Two links of a robot arm meet in face teeth, and the small gaps between those teeth are open to the outside. Something has to shut them against splashes and dust. Measured from the connection's middle plane, the gaps run from 1.5 mm on one side to 1.2 mm on the other, all round a rim 124 mm across. A clamp then closes over the rim; the floor of its groove stands 1 mm above it and is 4.2 mm wide. The seal must not keep the clamp from closing, and it is disturbed each time the links are parted. Three go into each arm, 12,000 a year.

Closed-cell foam follows the toothed gaps and yields to the clamp without pushing back hard. The band is 1.5 mm thick and is squeezed to the 1 mm that the clamp leaves, a third of its thickness.

A width of 4 mm covers the 2.7 mm over which the gaps are open and still fits the 4.2 mm groove, so no foam is caught on the clamp's flanks, where it would spoil their grip.

It is sliced from extruded tube with a 124 mm bore. That makes a closed ring without a butt joint to leak, and it slips over the rim before the links are brought together.

The part in FreeCAD (millimetres):

```python
"""Large foam band. It lies round both lips and shuts the gaps between their teeth; the clamp squeezes it by a third."""

import FreeCAD as App
import Part
from FreeCAD import Vector

BAND_FREE = 1.5
BAND_WIDTH = 4

v_tip = 62

base = Vector(0, 0, -BAND_WIDTH / 2)
outside = Part.makeCylinder(v_tip + BAND_FREE, BAND_WIDTH, base)
inside = Part.makeCylinder(v_tip, BAND_WIDTH, base)

result = outside.cut(inside)
Part.show(result)
```
